Gas leaves a diffusion pump through a level arm, and must then turn upward to the foreline flange. This part is the upright duct between them. Heights are from the arm's axis.
- Arm: a cone that ends with a bore of 57 mm and a wall of 2, saddled on the duct's side.
- Foreline flange: it takes a tube of 90 outside with a wall of 2, whose end stands at 302.
- A separate floor, 20 thick, closes the foot. Its top is at −27, and oil that lands there must run out into the arm.
- Baffle plates 82 across are lowered in from above.
- Copper water tube is soldered round the outside.
- 1 bar presses from outside, with a buckling margin of at least 3.
- 150 a year are wanted.

Stock tube of 90 × 2 in S235 fits the flange as it comes, and its 86 mm bore passes the baffles with 2 mm all round. It needs only a saw cut at each end and one milled port. The steel also takes the solder of the water tube.

The length is 349: 302 up to the flange, and 47 down to the underside of the floor.

The port is 55 across, a little less than the arm's bore of 57. The arm's edge therefore rests on solid wall all round, with 1 mm to spare at top and bottom and about 0.1 at the sides. The port's lowest point is 27.5 below the arm's axis, half a millimetre under the top of the floor, so no lip holds the oil back.

For a long plain tube, collapse comes at 2 × 205,000 / 0.91 × (2 / 88)³ = 5.3 MPa, or 53 bar. The port weakens this, but the margin asked for is only 3.

CAD program (CadQuery, mm):

```python
"""Riser. Its foot is at z = 0 and the arm's axis at z = 47; FORE_Z, ARM_Z and RISER_Z are heights above the pump's foot."""

import cadquery as cq

FORE_Z = 563
ARM_Z = 251
RISER_HOLE = 55
RISER_R, RISER_T, RISER_Z, RISER_SUNK = 45, 2, 204, 10
RISER_H = FORE_Z - RISER_SUNK - RISER_Z

arm_hole = (
    cq.Workplane("YZ")
    .center(0, ARM_Z - RISER_Z)
    .circle(RISER_HOLE / 2)
    .extrude(RISER_R + 1)
)

riser = (
    cq.Workplane("XY")
    .circle(RISER_R)
    .circle(RISER_R - RISER_T)
    .extrude(RISER_H)
    .cut(arm_hole)
)

result = riser
```
